This is the turning base of a laser scanner: 300 rpm, driven by a 1.5 mm round belt. Height zero is the lower face of its only bearing, a 6804 (20 x 32 x 7 mm), held in a wall of 36 mm outside diameter that ends at 6 mm.

- Belt: centreline at 3.5 mm height and 29 mm radius.
- Hood: 56.8 mm bore, its lower edge at 4.5. It stands on your part at 9.5, with bosses for 2.2 mm thread-forming screws at (0, ±22).
- Ranging module, 32 g: also stands at 9.5, with M2 threads at (±22, 0).
- Light barrier: 6.4 mm wide along the radius, with a slot 2.6 mm wide at 22 mm radius, open from 1.9 to 5 mm. It must read speed and one zero per turn.
- Pickup coil: 15 mm in diameter, 4 high, on the axis, with its lower face at 3.5; its leads go up to the module.
- Fixed below: the frame's plate, with its upper face at -0.5, and on the axis the power coil, 14 mm in diameter, which ends at 2 mm.

Rooms may be damp. 300,000 a year.

A single bearing carries the head, so the fit in it decides whether the beam wobbles. I use PBT-GF30, which is stiff and doesn't swell in damp. The hollow spigot is 20.09 mm in diameter, 0.09 tight in the inner ring, and meets a 23 mm shoulder at the ring's upper face.

A 2 mm deck at 9.5 mm height carries module and hood. From its edge a drum hangs down round the bearing's wall. The belt runs on it at 28.25 mm radius, above a flange of 60.5 mm diameter. The hood's edge closes the track from above and leaves 2 mm for the belt.

Twelve teeth, 1.4 mm thick, hang into the light barrier. Eleven are 4 mm wide and one is 2, which marks zero. They are set 15 degrees off the screw holes, which share their radius. The coil lies inside the spigot's 16.6 mm bore, and its leads pass a 5 mm hole.

All of it draws straight up and down, so the mould needs no slides.

The part in CadQuery (millimetres):

```python
"""Lidar rotor. Heights count from the floor under the robot; the bearing's lower face, zero in the brief, is at z = 64.5."""

import math
import cadquery as cq

SIDES = (1, -1)  # right, left
DRAFT, CUP_DRAFT = 0.6, 1  # degrees, on moulded walls deeper than 3, save the bearing's straight spigot; on small cups that grip their cores
THIN = 2  # the deck, and the frame's plate under the bearing
SMALL_CLEAR = 2.5
GRIP = 0.09  # by which a moulded seat is tight on its ball bearing
LIDAR_BASE = 62
BELT_Z = 68
ROTOR_DECK = 74
BELT_D = 1.5
ROTOR_PULLEY_R = 29
ROTOR_SCREW_R = 22
ENCODER_TEETH = [2, *[4] * 11]  # their widths; the narrow one marks the zero of each turn

ROTOR_SCREWS = [(0, s * ROTOR_SCREW_R) for s in SIDES]
OPTICS_SCREWS = [(s * ROTOR_SCREW_R, 0) for s in SIDES]
BEARING_Z = LIDAR_BASE + THIN + 0.5

drum, under = 2 * ROTOR_PULLEY_R - BELT_D, ROTOR_DECK - THIN
rim, tip = BELT_Z - 2.3, BEARING_Z + 1.2
drum_r, cup_r, bore_r = (drum + 0.05) / 2, (drum - 3.6) / 2, 16.6 / 2
spigot_r, chamfer = (20 + GRIP) / 2, 0.4
slope = math.tan(math.radians(CUP_DRAFT))

# The drum with its flange, deck and bearing spigot, as a section (r, z)
rotor = (
    cq.Workplane("XZ")
    .polyline([
        (0, ROTOR_DECK),
        (drum_r - (ROTOR_DECK - BELT_Z + 1) * slope, ROTOR_DECK),
        (drum_r, BELT_Z - 1),
        (drum / 2 + 2, BELT_Z - 1),
        (drum / 2 + 2, rim),
        (cup_r, rim),
        (cup_r - (under - rim) * slope, under),
        (23 / 2, under),
        (23 / 2, BEARING_Z + 7),
        (spigot_r, BEARING_Z + 7),
        (spigot_r, tip + chamfer),
        (spigot_r - chamfer, tip),
        (bore_r, tip),
        (bore_r - (under - tip) * slope, under),
        (0, under),
    ])
    .close()
    .revolve(360, (0, 0, 0), (0, 1, 0))
)

# Encoder teeth, hanging from the deck
deck_underside = cq.Plane(origin=(0, 0, under), xDir=(1, 0, 0), normal=(0, 0, -1))
for k, w in enumerate(ENCODER_TEETH):
    tooth = (
        cq.Workplane(deck_underside)
        .center(ROTOR_SCREW_R, 0)
        .rect(1.4, w)
        .extrude(under - BELT_Z + 1, taper=DRAFT)
        .rotate((0, 0, 0), (0, 0, 1), 15 + 360 * k / len(ENCODER_TEETH))
    )
    rotor = rotor.union(tooth)

# Holes through the deck
deck = cq.Workplane("XY", origin=(0, 0, under))
rotor = (
    rotor
    .cut(deck.circle(5 / 2).extrude(THIN))
    .cut(deck.pushPoints(ROTOR_SCREWS).circle(SMALL_CLEAR / 2).extrude(THIN))
    .cut(deck.pushPoints(OPTICS_SCREWS).circle(2.2 / 2).extrude(THIN))
)

result = rotor
```
